Between two stacked SFP ports lie two of these plates, back to back, each latching and grounding the module on its own side; 600,000 are needed a year. Heights run from the midplane between the ports, and x from the cage's rear face. The port's face is at 1.95 mm, the mouth at x 63.25 and the connector's face at x 24.85. Between the walls, nothing may cross the midplane, where the twin lies. The side walls, 0.25 mm thick with inner faces at y ±7.0, have slits for fastenings 2.0 mm wide at x 30.5 and 51.4 on +y and 34.9 on -y, and 1.3 mm wide at x 55.6 on -y. The module's post is 0.65 mm high and 2.65 wide, with its front face at x 60.75, and narrows rearward. It must push past the latch, then hold against a 90 N pull, and a wedge from the module releases it. The latch may be 5.1 mm wide.

A latch that flexes at every swap and also grounds the module calls for phosphor bronze: 0.3 mm strip, stamped in a progressive die with the tongue along the rolling direction, then nickel plated.

The tongue is 5.0 mm wide, widens to 6.0 at its root and rises 0.77 mm into the port. Its triangular hole has its front edge at x 60.9, 0.15 ahead of the post. A 90 N pull gives 90 / (1.57 x 0.3) = 191 MPa beside the hole. The curled lip ends level with the port's face, where the module's wedge can ride over it and press it down.

The tongue's travel sets its length. To let the post pass, it must go down 0.77 + 0.65 = 1.42 mm at its crest. The root is at x 49.5, 12.0 mm behind the crest, which gives 3 x 110,000 x 0.3 x 1.42 / (2 x 12.0²) = 490 MPa there. Hard phosphor bronze yields at 600 to 700 MPa, so the tongue springs back. With the root at x 53.8 it would flex over only 7.7 mm and see 1,190 MPa, and the first module would leave it bent lower. Over the longer run, a slope of 4° is enough for the rise.

Four straps curl down at the mouth to the midplane, where two of them join a bar and all rest on the twin's, so the front edge is supported and rounded. Four tabs pass the slits and are bent over at assembly. Five comb fingers at the rear rise about 0.3 mm to wipe the module.

The model, in FreeCAD:

```python
"""Divider plate. The upper plate, with z = 0 midway between the ports; the lower one is the same plate turned over."""

from math import copysign, cos, radians, sin

import FreeCAD as App
import Part
from FreeCAD import Vector

LENGTH = 63.25
HEIGHT = 22.55
T = 0.25
RELIEF = 0.3
PLAY = 0.05
PORT_W = 14.0
PORT_H = 8.95
FLOOR = 0.5  # floor of the lower port
MID = (FLOOR + HEIGHT - T) / 2  # the two ports mirror each other about this height
DECK = MID - FLOOR - PORT_H  # from there to either port
INSIDE = PORT_W / 2 - PLAY
VENT_D = 2.0
VENT_X = 6.4
VENT_PITCH = 9.0
ROOF_ROW = 4.0
VENTS = [VENT_X + k * VENT_PITCH for k in range(6)]
BETWEEN = [x + VENT_PITCH / 2 for x in VENTS[:-1]]
PLATE_T, PLATE_X, BAR_L = 0.3, 25.1, 2.6
PLATE_Z = DECK - PLATE_T / 2
PLATE_VENTS = [(x, y) for x in BETWEEN[3:] for y in (-ROOF_ROW, ROOF_ROW)] + [(VENTS[4], 0)]
STRAP_W, STRAP_R = 0.8, DECK / 2 - PLATE_T
TABS = {-1: ((34.9, 2.0), (55.6, 1.3)), 1: ((30.5, 2.0), (51.4, 2.0))}  # side: (x, width)
TAB_FOLD = ((-105, 2 * PLATE_T), 1.05)
TONGUE_W, TONGUE_SLIT = 5.0, 0.6  # SFP latch, 5.1 wide at most
TONGUE_ROOT, ROOT_W, TONGUE_TAPER = 49.5, 6.0, (50.7, 53.7)  # it widens toward its root, and is long enough to spring back once the post has passed
TONGUE = (0.8, (4, 2.0), 10.97, (-54, 0.9), 0.45)  # rises 0.8 into the port; its lip ends level with the deck, and clears the other port's as both give way
LATCH_X, LATCH_W, LATCH_R = LENGTH - 2.35, 3.8, 0.3  # takes the SFP post, 2.65 x 2.6, which stands 2.5 behind the stop
COMB_ROOT, COMB_W, COMB_PITCH, COMB = 35.6, 1.0, 1.8, (4.0, (5, 1.0), 3.7, (-30, 1.0), 0.9)
REARWARD, FORWARD, UP, DOWN = Vector(-1, 0, 0), Vector(1, 0, 0), Vector(0, 0, 1), Vector(0, 0, -1)


def strip(*moves, t=PLATE_T):
    """Section of bent strip along its middle line: a length runs straight, (degrees, inside radius) turns left."""
    x, y, heading = 0.0, 0.0, 0.0
    places = [(x, y, heading)]  # the start, then the middle and end of each move
    for move in moves:
        if isinstance(move, tuple):
            angle, r = radians(move[0]), copysign(move[1] + t / 2, move[0])
            cx, cy = x - r * sin(heading), y + r * cos(heading)
            for a in (heading + angle / 2, heading + angle):
                places.append((cx + r * sin(a), cy - r * cos(a), a))
        else:
            for run in (move / 2, move):
                places.append((x + run * cos(heading), y + run * sin(heading), heading))
        x, y, heading = places[-1]

    def skin(side):
        return [Vector(px - side * sin(a), py + side * cos(a), 0) for px, py, a in places]

    def trace(points, bends):
        edges = []
        for k, bent in enumerate(bends):
            start, half, end = points[2 * k : 2 * k + 3]
            curve = Part.Arc(start, half, end) if bent else Part.LineSegment(start, end)
            edges.append(curve.toShape())
        return edges

    left, right = skin(t / 2), skin(-t / 2)
    bends = [isinstance(move, tuple) for move in moves]
    edges = trace(left, bends)
    edges.append(Part.LineSegment(left[-1], right[-1]).toShape())
    edges += trace(right[::-1], bends[::-1])
    edges.append(Part.LineSegment(right[0], left[0]).toShape())
    return Part.Face(Part.Wire(edges))


def tab(root, along, toward, width, *moves):
    """A bent tab that leaves its root along one direction and turns toward another."""
    across = along.cross(toward)
    solid = strip(*moves).extrude(Vector(0, 0, width))
    solid.Placement = App.Placement(root - across * (width / 2), App.Rotation(along, toward, across, "XYZ"))
    return solid


def straight(bend, leg, t=PLATE_T):
    """A tab's moves before it is bent."""
    return (radians(abs(bend[0])) * (bend[1] + t / 2) + leg,)


def prism(points):
    """Upright prism on an outline at z = 0, taller than the plate."""
    corners = [Vector(x, y, 0) for x, y in points]
    return Part.Face(Part.makePolygon(corners + corners[:1])).extrude(Vector(0, 0, 2 * DECK))


def tongue_plan(slit=0):
    """Outline of the latch tongue, and with its slit, of the bay in which it stands."""
    root, tip = ROOT_W / 2 + slit, TONGUE_W / 2 + slit
    half = [(LENGTH, tip), (TONGUE_TAPER[1], tip), (TONGUE_TAPER[0], root), (TONGUE_ROOT, root)]
    return half + [(x, -y) for x, y in reversed(half)]


def tongue():
    """Latch tongue with its lip, and the hole for the module's post."""
    hole = prism([(LATCH_X, -LATCH_W / 2), (LATCH_X, LATCH_W / 2), (LATCH_X - LATCH_W, 0)])
    hole = hole.makeFillet(LATCH_R, [e for e in hole.Edges if e.BoundBox.ZLength > DECK])
    blank = tab(Vector(TONGUE_ROOT, 0, PLATE_Z), FORWARD, UP, ROOT_W, *TONGUE)
    return blank.cut(hole).common(prism(tongue_plan()))


staked = True

front = LENGTH - PLATE_T - STRAP_R - RELIEF
straps, curl = ((TONGUE_W + STRAP_W) / 2 + TONGUE_SLIT, INSIDE - STRAP_W / 2), (RELIEF, (180, STRAP_R))
comb, fold = [k * COMB_PITCH for k in range(-2, 3)], TAB_FOLD if staked else straight(*TAB_FOLD)

plate = Part.makeBox(front - PLATE_X, 2 * INSIDE, PLATE_T, Vector(PLATE_X, -INSIDE, DECK - PLATE_T))
comb_w = len(comb) * COMB_PITCH + COMB_W / 2
openings = [
    Part.makeBox(COMB_ROOT - PLATE_X, comb_w, 2 * DECK, Vector(PLATE_X, -comb_w / 2, 0)),
    prism(tongue_plan(TONGUE_SLIT)),
]
openings += [
    Part.makeCylinder(TONGUE_SLIT / 2, 2 * DECK, Vector(TONGUE_ROOT, s * (ROOT_W + TONGUE_SLIT) / 2, 0))
    for s in (-1, 1)
]
openings += [Part.makeCylinder(VENT_D / 2, 2 * DECK, Vector(x, y, 0)) for x, y in PLATE_VENTS]
for opening in openings:
    plate = plate.cut(opening)

# Four straps curl under to one bar, and all rest on the other plate's; two straps stop just short of the bar
parts = [tab(Vector(front, y, PLATE_Z), FORWARD, DOWN, STRAP_W, *curl, RELIEF) for y in straps]
parts += [tab(Vector(front, -y, PLATE_Z), FORWARD, DOWN, STRAP_W, *curl) for y in straps]
parts.append(Part.makeBox(BAR_L, 2 * INSIDE, PLATE_T, Vector(front - BAR_L, -INSIDE, 0)))

# Latch and grounding comb
parts += [tongue(), *[tab(Vector(COMB_ROOT, y, PLATE_Z), REARWARD, UP, COMB_W, *COMB) for y in comb]]

# Tabs, bent over outside the walls
parts += [
    tab(Vector(x, side * INSIDE, PLATE_Z), Vector(0, side, 0), UP, width, PLAY, *fold)
    for side in TABS
    for x, width in TABS[side]
]

for part in parts:
    plate = plate.fuse(part)

result = plate.removeSplitter()
Part.show(result)
```
